The head of a take-apart toy turns on this post and is kept on by a toy bolt screwed into its top. Measure down from the bolt's seat.

- Bolt: thread 10 x 3, root 8, shank 25, collar 18.5. It is driven at 0.2 N m, with up to 100 N of push.
- Head: a 14.3 mm bore from 0.4 to 10.8, with 20 flutes 0.35 deep. Below it hangs a wide tube, 24.3 inside at its foot, which stands on the torso at 36.5.
- Torso: two halves that close round the post. The top is 1.5 thick with a 24.1 hole; under it, ribs at 13.3 each side leave a slot 1.6 high and 26.2 deep. Room under the top reaches 16 to each side.
- The head must click every 18 degrees, must not wobble, and must never undo its bolt.
- No unscrewing cores; 60,000 a year.

To keep the head from undoing the bolt, the bolt must tighten on the post and not on the head. So the journal is 14 mm across and 11.4 mm long, a little longer than the head's bore reaches, and the collar seats on its end.

Clicking needs a spring, which makes acetal the choice. Two tongues 6 mm wide lie flush in the journal, with nibs that rest in the flutes almost unstressed. A click bends them by about 0.4 mm over 12.5 mm, under 1 % strain.

A short bearing alone would let the head rock. Below the tongues the post flares to a hollow foot 23.9 mm across, which steadies the tube with 0.2 mm of play all round. A flange 29 by 26 mm sits in the ribs' slots and takes both push and torque. Beside the tongues about 35 mm² of section is left, so 100 N gives about 3 MPa there. The bolt's thread is one open turn between straight pins.

The model, in FreeCAD:

```python
"""Neck post."""

import math
import FreeCAD as App
import Part
from FreeCAD import Vector

skin = 1.5
fine_draft = 0.7  # degrees, in bores and slots and on the flange
lead_in = 0.4
thread_d = 10
pitch = 3
crest_width, flank_slope = 0.6, 0.5
bore_d = 10.6
socket_crest_d, socket_crest_width = 8.5, 1.2
flank_play = 0.02  # a driven bolt bears on this flank
ridge_depth, ridge_turns = 6, 0.9  # each socket has one open turn of thread in its mouth, so that its two core pins draw out straight
mount_d, mount_room_d, journal_d, running_play, end_float = 16, 13.2, 14, 0.3, 0.4
hub_bore_d = journal_d + running_play
trap_play, trap_flange = 0.1, 1.4  # on each side of a trapped piece, and the thickness of its flanges
tongue_width, tongue_slot, tongue_back = 6, 1, 5.5  # its flat back lies so far from the axis
tongue_tip, tongue_root, nib_crest = 7.2, 22, (8.6, 10.4)  # from the bolt's seat
flute_depth = 0.35
nib_radius, nib_reach = 1.2, 0.04  # it stands so much further out than its flute, to take up the bore's draft
nib_circle = hub_bore_d / 2 + flute_depth - nib_radius
waist_z = 64
torso_height = 87
post_top, post_length, neck_cone, post_wall = 123.5, 22.5, 9, 1.3  # neck post
neck_flange = (29, 26)
head_z = 151.4
crown_d, crown_bolt_angle = 23.4, 8
crown_seat = waist_z + post_top - end_float - head_z
neck_play = 0.4
hub_width = 11
journal_length = hub_width + end_float

origin, axis = Vector(0, 0, 0), Vector(0, 0, 1)
slot_seam = 62  # degrees from +X, within a tongue's slot


def slope(angle):
    return math.tan(math.radians(angle))


def section(points):
    """A closed outline through points (radius, z)."""
    corners = [Vector(r, 0, z) for r, z in points]
    return Part.makePolygon(corners + corners[:1])


def turned(points, seam=0):
    """A body of revolution about Z through points (radius, z); seam: the angle at which its faces close."""
    body = Part.Face(section(points)).revolve(origin, axis, 360)
    return body.rotated(origin, axis, seam)


def seam_flange(width, depth, thickness):
    """A flat flange across the seam, which thins toward front and back."""
    less = depth * slope(fine_draft)
    outlines = []
    for y, shrink in ((-depth / 2, less), (0, 0), (depth / 2, less)):
        x, z = (width - shrink) / 2, (thickness - shrink) / 2
        outlines.append(Part.makePolygon([Vector(-x, y, -z), Vector(x, y, -z), Vector(x, y, z), Vector(-x, y, z), Vector(-x, y, -z)]))
    return Part.makeLoft(outlines, True, True)


def helical(points, start, turns):
    """A section (radius, z) swept round the bolt's right-hand helix, from start on; both are in turns, start from the collar's face."""
    path = Part.makeHelix(pitch, pitch * turns, thread_d / 2)
    coil = path.makePipeShell([section(points)], True, True)
    return coil.rotated(origin, axis, start * 360).translated(Vector(0, 0, start * pitch))


socket_lift = (crest_width + socket_crest_width) / 2 + flank_slope * (thread_d - socket_crest_d) / 2 + flank_play


def socket_thread(face):
    """The ridge inside a socket, in the place of its bolt; face is the socket's mouth, measured from the bolt's seat."""
    inner, outer = socket_crest_d / 2, bore_d / 2 + 0.4
    crest, foot = socket_crest_width / 2, socket_crest_width / 2 + flank_slope * (outer - inner)
    return helical([(inner, socket_lift - crest), (outer, socket_lift - foot), (outer, socket_lift + foot), (inner, socket_lift + crest)], (face - ridge_depth) / pitch, ridge_turns)


def tongue_slots(tip, root):
    """The U-shaped slots that free two tongues, on +Y and -Y of a tube, between two heights."""
    side, half, bend = (tongue_width + tongue_slot) / 2, tongue_slot / 2, 1.2
    low, high, middle = root + half, tip + half - bend, side - bend
    outlines = []
    for y in (-mount_d, 0, mount_d):
        reach = tongue_slot / 2 + abs(y) * slope(fine_draft)
        edges = []
        # over the outside of the U, and back along its inside
        for way, radius in ((1, bend + reach), (-1, bend - reach)):
            out, diagonal = middle + radius, radius * math.sqrt(0.5)
            a = Vector(-way * out, y, low)
            b = Vector(-way * out, y, high)
            c = Vector(-way * middle, y, high + radius)
            d = Vector(way * middle, y, high + radius)
            e = Vector(way * out, y, high)
            f = Vector(way * out, y, low)
            g = Vector(way * (2 * side - out), y, low)
            edges += [
                Part.LineSegment(a, b).toShape(),
                Part.Arc(b, Vector(-way * (middle + diagonal), y, high + diagonal), c).toShape(),
                Part.LineSegment(c, d).toShape(),
                Part.Arc(d, Vector(way * (middle + diagonal), y, high + diagonal), e).toShape(),
                Part.LineSegment(e, f).toShape(),
                Part.Arc(f, Vector(way * side, y, low - reach), g).toShape(),
            ]
        outlines.append(Part.Wire(edges))
    return Part.makeLoft(outlines, True, True)


def tongue_room(width, back, z0, z1):
    """What gives a pair of tongues their flat backs, so far from the axis at z0; it widens toward z1."""
    outlines = []
    for z in (z0, z1):
        more = abs(z - z0) * slope(fine_draft)
        x, y = width / 2 + more, back + more
        outlines.append(Part.makePolygon([Vector(-x, -y, z), Vector(x, -y, z), Vector(x, y, z), Vector(-x, y, z), Vector(-x, -y, z)]))
    return Part.makeLoft(outlines, True, True)


def mount_bore(length):
    """The hole through a mount, from the bolt's seat down: it guides the bolt in the journal, and widens behind it, between the tongues."""
    mouth, room, step = bore_d / 2, mount_room_d / 2, journal_length + 1
    hole = turned([(0, -step), (mouth - 0.2, -step), (room, -step - 1.5), (room + (length - step) * slope(fine_draft), -length), (0, -length)], slot_seam)
    width = tongue_width + 0.6
    hole = hole.fuse(Part.makeBox(width, mount_d, 2 * length, Vector(-width / 2, -mount_d / 2, -length)))
    hole = hole.common(tongue_room(mount_d, tongue_back, tongue_slot / 2 - tongue_tip, -length))
    hole = hole.fuse(turned([(0, 1), (mouth + lead_in + 1, 1), (mouth + 0.04, -lead_in), (mouth, -ridge_depth / 2), (mouth + 0.12, -step - 2), (0, -step - 2)]))
    return hole.removeSplitter()


def mount(tail, length, bolt_angle):
    """A journal with its bolt socket and two detent tongues, from the bolt's seat down; tail carries its outline on, round to the axis."""
    journal, tip = journal_d / 2, nib_radius / 2
    body = turned([(0, 0), (journal - lead_in, 0), (journal, -2 * lead_in), (journal, -journal_length), (mount_d / 2, -journal_length - 0.02), *tail], slot_seam)
    nib = turned([(0, -tongue_tip - 0.1), (tip, -tongue_tip - 0.1), (nib_radius, -nib_crest[0]), (nib_radius, -nib_crest[1]), (tip, -nib_crest[1] - 0.5), (0, -nib_crest[1] - 0.5)])
    for y in (-nib_circle - nib_reach, nib_circle + nib_reach):
        body = body.fuse(nib.translated(Vector(0, y, 0)))
    body = body.cut(mount_bore(length))
    body = body.cut(tongue_slots(-tongue_tip, -tongue_root))
    body = body.fuse(socket_thread(0).rotated(origin, axis, bolt_angle))
    return body.removeSplitter()


def neck_tube_bore(z):
    """The radius inside the head's tube, z above the underside of the head."""
    return crown_d / 2 + (crown_seat - z) * slope(fine_draft)


neck_foot = neck_tube_bore(waist_z + torso_height - head_z) - neck_play / 2  # its radius
neck_flange_z = torso_height - skin - trap_play - trap_flange / 2
neck_post_length = post_top - neck_flange_z + trap_flange / 2


def neck_hollow():
    """The room in the neck post's foot."""
    cone, end = post_length + post_wall / 2, neck_post_length + 1
    return turned([(0, -cone), (mount_d / 2 - post_wall + 0.2, -cone), (neck_foot - post_wall - 0.2, -post_length - neck_cone - 0.2), (neck_foot - post_wall, -end), (0, -end)])


flange = neck_flange_z - post_top
foot = [(mount_d / 2, -post_length), (neck_foot - 0.1, -post_length - neck_cone), (neck_foot, torso_height - post_top), (neck_foot, flange), (0, flange)]
post = mount(foot, post_length + neck_cone, crown_bolt_angle)
post = post.fuse(seam_flange(*neck_flange, trap_flange).translated(Vector(0, 0, flange)))
post = post.cut(neck_hollow()).removeSplitter()

result = post
Part.show(result)
```
